- Top cover of a pallet shuttle, against dust and drips; 400 a year.
- Points are (x,y) from the centre, front positive; z from the underside. A carried pallet's underside lies at z 208.
- Sits on foam pressed to 1 mm: end rims z 186, |y| over 497, the front one from y 455 between x −211 and −98; beam flanges z 191, |x| over 304.
- Two bulkheads carry it at |y| 240–244: tops at z 170, notched down to z 161 at x ±214.
- Beams rise from |x| 356; screw heads stand on their flanges at (±332,±517).
- M5 threads: (0,±512) (±252,±512) (−148,466) (±343,±465) (343,±160) (−312,±160). Temperature varies.
- Batteries lift out through x −180 to 154, y ±240.
- Lid, 472 × 585: foam seat at z 173; hinge screws M4 at x ±169 ±12.5, y −265.
- Lid bars hang at x ±214 to z 169, over 5 mm high magnets, M3 (±214,251). Lid switch: M4 (214,47) (214,89).
- Drain tubes end at z 160.5, at (±214,±268).
- Sensors look up at (−150,499), 66 × 39; others, in holders 24 mm wide, hang through it at x −331, y 251–370 and −134–36.
- Antenna: M4 (12,448).

A skin over a metre long with several levels, at 400 a year, suits vacuum forming: one raised, one-sided tool, then routing and drilling. I use 3 mm ABS. The flanks slope by at least 0.5 mm per mm of depth, so the sheet comes off the tool.

The rims and the flanges differ by 5 mm, so the outer bands are stepped to match. The middle sinks to a recess at z 176 and a lid seat at z 173, which keeps the lid low under the pallets.

Water that reaches the recess must not run into the batteries. A gutter 22 mm wide at z 164 runs along each side, with 8 mm holes over the drain tubes. The lid's bars and magnets fit into the same gutters, so they need no pockets of their own.

ABS grows more than steel when it warms. The screw holes are 6.5 mm round M5, which leaves 0.75 mm each way. The front edge is notched round the upward-looking sensors.

The part in CadQuery (millimetres):

```python
"""Cover."""

import math
import cadquery as cq

RIM_Z = 186
BULKHEAD_Y = 240
DRAIN_Y = 268
DRAIN_HOLE = 8
BEAM_T = 5
BEAM_TOP = 202
FLANGE_TOP = RIM_Z + BEAM_T
SKIN_T = 3
GASKET_T = 1
COVER_Z, BAND_Z, RECESS_Z, REBATE_Z = RIM_Z + GASKET_T + SKIN_T, FLANGE_TOP + GASKET_T + SKIN_T, 176, 173
COVER_X, COVER_Y, BAND_X, COVER_CORNER = 355, 524, 296, (316, 504)
PATCH = [(0, COVER_Y), (-105, 476), (-193, 476), (-215, COVER_Y)]  # the cover's notch round the top sensors
RECESS_HALF = [(62, -284, 45), (108, -328, 45), (281, -328, 22), (281, 328, 18), (95, 328, 40)]  # its floor, on the right
RECESS_TIP = (0, 372, 25)
REBATE_HALF = [(120, -255, 7), (144, -306, 8), (240, -306, 15), (240, 306, 15), (144, 306, 8), (120, 255, 7)]
BEAD_Y, BEAD_X, BEAD_TAPER, BEAD_R, BEAD_DEEP = -458, 165, 42, 24, 7
HATCH = (-180, 154, -BULKHEAD_Y, BULKHEAD_Y)  # over the batteries only
END_SCREWS = [(x, y) for y in (-512, 512) for x in (-252, 0, 252)] + [(-148, 466)]
BAND_SCREW_X, BAND_SCREW_Y, LEFT_SCREW_X = 343, (465, 160), 312
ANTENNA_AT = (12, 448)
HINGE_X = 169
HINGE_PITCH = 25
HINGE_SCREW_Y = -265
STIFFENER_X = 214
GUTTER_W, GUTTER_Y, GUTTER_Z = 22, (-274, 292), 164  # a gutter under each stiffener drains the recess
CATCH_Y = 251
LID_SWITCH_Y = 68
LID_SWITCH_SCREWS = [(0, -21), (0, 21)]
HOLDER_END = 6
SIDE_HOLDER_X = -331
SIDE_HOLDER_W = 24
SIDE_EYES_Y, HOLDER_STEPS = {"Front": (293, 328), "Middle": (-92, -6)}, (26, 36)  # the screws stand so far beyond a holder's sensors
CLEARANCE = {3: 3.4, 4: 4.5, 5: 5.5, 6: 6.6, 8: 9}


def outline(corners, plane="XY", origin=(0, 0, 0)):
    """A closed wire through corners (u, v), or (u, v, radius) where it is rounded."""
    runs = []
    for before, corner, after in zip(corners[-1:] + corners[:-1], corners, corners[1:] + corners[:1]):
        here = cq.Vector(*corner[:2])
        back, on = (cq.Vector(*before[:2]) - here).normalized(), (cq.Vector(*after[:2]) - here).normalized()
        radius, half = corner[2] if len(corner) > 2 else 0, back.getAngle(on) / 2
        reach = radius / math.tan(half)
        middle = here + (back + on).normalized() * (radius * (1 / math.sin(half) - 1)) if radius else None
        runs.append((here + back * reach, middle, here + on * reach))
    at = runs[0][0]
    path = cq.Workplane(plane, origin=origin).moveTo(at.x, at.y)
    for start, middle, end in runs:
        if (start - at).Length > 1e-6:
            path = path.lineTo(start.x, start.y)
        if middle is not None:
            path = path.threePointArc((middle.x, middle.y), (end.x, end.y))
        at = end
    return path.close()


def window(u0, u1, v0, v1, radius):
    """A cutter for a rounded window, through the whole height."""
    return outline([(u0, v0, radius), (u1, v0, radius), (u1, v1, radius), (u0, v1, radius)]).extrude(BEAM_TOP)


def mirrored(half):
    """The corners of a right half, followed by those of the left."""
    return [*half, *((-corner[0], *corner[1:]) for corner in half[::-1])]


def shifted(points, distances, closed=True):
    """A polyline whose legs are moved to their left, each by its own distance."""
    spots = [cq.Vector(*point[:2]) for point in points]
    ways = [(b - a).normalized() for a, b in zip(spots, spots[1:] + spots[:1])]
    legs = [(cq.Vector(-way.y, way.x), distance) for way, distance in zip(ways if closed else ways[:-1], distances)]
    moved = []
    for k, spot in enumerate(spots):
        (n, a), (m, b) = (legs[k - 1], legs[k]) if closed else (legs[max(k - 1, 0)], legs[min(k, len(legs) - 1)])
        turn = n.cross(m).z
        step = n * a if abs(turn) < 1e-9 else cq.Vector(a * m.y - b * n.y, b * n.x - a * m.x) * (1 / turn)
        moved.append((spot.x + step.x, spot.y + step.y))
    return moved


def turns_left(before, corner, after):
    return (corner[0] - before[0]) * (after[1] - corner[1]) > (corner[1] - before[1]) * (after[0] - corner[0])


def holes(part, z, points, d, depth):
    """Plain holes, from the height z down; none is tapped."""
    return part.copyWorkplane(cq.Workplane("XY", origin=(0, 0, z))).pushPoints(points).hole(d, depth)


DRAINS = [(STIFFENER_X, -DRAIN_Y), (STIFFENER_X, DRAIN_Y)]
RIGHT_COVER_SCREWS = [(BAND_SCREW_X, side * y) for y in BAND_SCREW_Y for side in (-1, 1)]
LEFT_COVER_SCREWS = [(-x, side * y) for x, y in zip((BAND_SCREW_X, LEFT_SCREW_X), BAND_SCREW_Y) for side in (-1, 1)]


def holder_span(name):
    (first, last), beyond = SIDE_EYES_Y[name], HOLDER_STEPS[-1] + HOLDER_END
    return first - beyond, last + beyond


def holder_window(name):
    start, end = holder_span(name)
    half = SIDE_HOLDER_W / 2 + 1
    return window(SIDE_HOLDER_X - half, SIDE_HOLDER_X + half, start - 2, end + 2, 4)


def drafted(corners, runs, level, other, inset):
    """A solid that has the outline corners (anticlockwise) at level, and widens toward the height other by each leg's run per mm.
    With inset it is the far face of a sheet: a boss (other below level) shrinks, and a hollow grows."""
    grow = inset if other > level else -inset
    convex = [turns_left(*three) for three in zip(corners[-1:] + corners[:-1], corners, corners[1:] + corners[:1])]
    wires = []
    for z in (level - inset, other):
        out = [-run * (z - level) * math.copysign(1, other - level) - grow * math.hypot(1, run) for run in runs]
        rounded = [(*point, corner[2] + (grow if left else -grow)) for point, corner, left in zip(shifted(corners, out), corners, convex)]
        wires.append(outline(rounded, origin=(0, 0, z)).val())
    return cq.Workplane(obj=cq.Solid.makeLoft(wires, True))


def level_edges(z, half_x, half_y):
    """Selects the edges at height z that lie within a rectangle about the origin."""
    return cq.selectors.BoxSelector((-half_x, -half_y, z - 5e-4), (half_x, half_y, z + 5e-4), boundingbox=True)


def cover_form(inset):
    """All that lies under the cover's top face (inset 0), or under its underside (one thickness): the forming tool."""
    reach_x, reach_y, base = COVER_X + 15, COVER_Y + 15, GUTTER_Z - 10
    step = shifted([(reach_x, BAND_Z), (BAND_X + 5, BAND_Z), (BAND_X - 3, COVER_Z), (0, COVER_Z)], [inset] * 3, closed=False)
    right = mirrored(RECESS_HALF)
    recess = [*right[:5], RECESS_TIP, *right[5:]]
    runs = [0.5 if abs(a[0] - b[0]) < 1 else 1.55 for a, b in zip(recess, recess[1:] + recess[:1])]
    axis_z, radius = COVER_Z - BEAD_DEEP + BEAD_R, BEAD_R + inset

    profile = mirrored([(reach_x, base), step[0], (*step[1], 7 - inset), (*step[2], 3 + inset)])
    form = outline(profile, "XZ", (0, reach_y, 0)).extrude(2 * reach_y)
    form = form.cut(drafted(recess, runs, RECESS_Z, COVER_Z + 1, inset))
    form = form.edges(level_edges(RECESS_Z - inset, BAND_X, reach_y)).fillet(6 + inset)
    form = form.cut(drafted(mirrored(REBATE_HALF), [1.2] * 12, REBATE_Z, RECESS_Z + 1, inset))
    for z, blend in ((REBATE_Z, 3 + inset), (RECESS_Z, 7 - inset)):
        form = form.edges(level_edges(z - inset, REBATE_HALF[2][0] + 8, REBATE_HALF[3][1] + 8)).fillet(blend)

    for x in (-STIFFENER_X, STIFFENER_X):  # the gutters
        gutter = [(x + way * GUTTER_W / 2, y, 8) for way, y in zip((-1, 1, 1, -1), sorted(GUTTER_Y * 2))]
        form = form.cut(drafted(gutter, [0.7] * 4, GUTTER_Z, REBATE_Z + 1, inset))
    for z, blend in ((GUTTER_Z, 3 + inset), (REBATE_Z, 7 - inset)):
        form = (
            form.edges(level_edges(z - inset, STIFFENER_X + GUTTER_W / 2 + 9, GUTTER_Y[1] + 9))
            .filter(lambda edge: abs(edge.Center().x) > STIFFENER_X - GUTTER_W)
            .fillet(blend)
        )

    # the bead, with a nose at each end that leaves its bottom tangentially
    length, rise = 1.2 * BEAD_TAPER, 1.44 * BEAD_DEEP
    bend = math.atan2(rise, length)
    nose_r = length / math.sin(2 * bend)
    middle_x, middle_z = BEAD_X + nose_r * math.sin(bend), nose_r * (1 - math.cos(bend)) - radius
    end_x, end_z = BEAD_X + length, rise - radius
    bead = (
        cq.Workplane("XZ", origin=(0, BEAD_Y, axis_z))
        .moveTo(-BEAD_X, -radius)
        .lineTo(BEAD_X, -radius)
        .threePointArc((middle_x, middle_z), (end_x, end_z))
        .lineTo(end_x, 0)
        .lineTo(-end_x, 0)
        .lineTo(-end_x, end_z)
        .threePointArc((-middle_x, middle_z), (-BEAD_X, -radius))
        .close()
        .revolve(360, (0, 0, 0), (1, 0, 0))
    )
    form = form.cut(bead)
    return form.edges(level_edges(COVER_Z - inset, BAND_X - 5, reach_y)).fillet(6 - inset)


def cover_outline():
    x, y = COVER_CORNER
    right = [(x, -COVER_Y, 4), (x, -y, 8), (COVER_X, -y, 12), (COVER_X, y, 12), (x, y, 8), (x, COVER_Y, 4)]
    patch = [(*corner, radius) for corner, radius in zip(PATCH, (20, 20, 10, 6))]
    return outline([*right, *patch, *mirrored(right)[6:]])


COVER_SCREWS, COVER_HOLE_D = END_SCREWS + RIGHT_COVER_SCREWS + LEFT_COVER_SCREWS, 6.5  # the holes leave room for the cover's growth with heat
HINGE_SCREWS = [(side * HINGE_X + step * HINGE_PITCH / 2, HINGE_SCREW_Y) for side in (1, -1) for step in (-1, 1)]
CATCHES = [(STIFFENER_X, CATCH_Y), (-STIFFENER_X, CATCH_Y)]
SWITCH_SCREWS = [(STIFFENER_X + x, LID_SWITCH_Y + y) for x, y in LID_SWITCH_SCREWS]
GUTTER_HOLES = {DRAIN_HOLE: [(side * x, y) for side in (1, -1) for x, y in DRAINS], CLEARANCE[3]: CATCHES, CLEARANCE[4]: SWITCH_SCREWS}

cover = cover_form(0).cut(cover_form(SKIN_T))
cover = cover.intersect(cover_outline().extrude(BEAM_TOP))
cover = cover.cut(window(*HATCH, 8))
for name in SIDE_EYES_Y:
    cover = cover.cut(holder_window(name))
cover = holes(cover, BAND_Z, COVER_SCREWS, COVER_HOLE_D, 10)
cover = holes(cover, BAND_Z, [*HINGE_SCREWS, ANTENNA_AT], CLEARANCE[4], 30)
for d, points in GUTTER_HOLES.items():
    cover = holes(cover, GUTTER_Z, points, d, SKIN_T)

result = cover
```
